We need 50,000 rubber seals a year for the joint between a vacuum fitting and a robot's tool plate. The seal must stay on the fitting during handling, with no adhesive on the fitting.

Heights are from the fitting's flat shoulder, z = 0:

- The stud has a 4 mm neck from z = 0 to 1, with a 0.2 mm fillet at its foot. A 45 degree flank then leads to an M5 thread, 5 mm across, from z = 1.5 upward. The seal goes on over this thread.
- A steel ring surrounds the seal and will be bonded to it. It has a 6.1 mm bore and is 1.1 mm high. When the joint is tight, shoulder and plate both stop on this steel.
- The plate is flat, but its port has a chamfer up to 5.2 mm across.

It must hold -0.9 bar at 0 to 60 °C, with light oil about.

The steel fixes the tight gap at 1.1 mm, so the free height sets the squeeze. At 1.3 mm the rubber stands 0.1 mm proud of each steel face and is compressed by 15%. NBR at 80 Shore A resists the oil. It is compression moulded straight into the steel ring, which makes the bond in the same step.

The outer edges have 0.1 mm chamfers, so the steel doesn't pinch the proud rubber. The upper mouth is 5.3 mm across. That lies just outside the port's chamfer when the ring is centred, clears the flank under the thread by 0.35 mm a side, and gives the squeezed rubber room to bulge.

Below the mouth, an inner lip 0.8 mm high fits the neck's 1 mm floor. Its 4.2 mm bore stretches 19% over the thread, then sits 0.1 mm clear of the neck, with 0.4 mm a side caught under the thread. A 0.3 mm lead-in at the bottom eases it on and clears the fillet.

CAD program (CadQuery, mm):

```python
"""Sealing ring."""

import cadquery as cq

RING_H = 1.3
RING_D = 6.1  # the bond
BEAD = 0.1  # it stands this proud of each face of the steel
RING_MOUTH_D = 5.3
RING_DRAFT = 3  # in the mouth
RING_LIP_D = 4.2  # snaps over the thread into the relief
RING_LIP_T = 0.8
RING_LEAD = 0.3

ring = (
    cq.Workplane("XY")
    # two flat sealing faces
    .circle(RING_D / 2)
    .extrude(RING_H)
    .edges("%CIRCLE")
    .chamfer(BEAD)  # so that the steel doesn't pinch the beads
    # mouth: clears the thread, and takes the bulge when the ring is squeezed
    .faces(">Z")
    .workplane()
    .circle(RING_MOUTH_D / 2)
    .cutBlind(RING_LIP_T - RING_H, taper=RING_DRAFT)
    # bore of the retaining lip, with its lead-in
    .faces("<Z")
    .workplane()
    .cskHole(RING_LIP_D, RING_LIP_D + 2 * RING_LEAD, 90)
)

result = ring
```
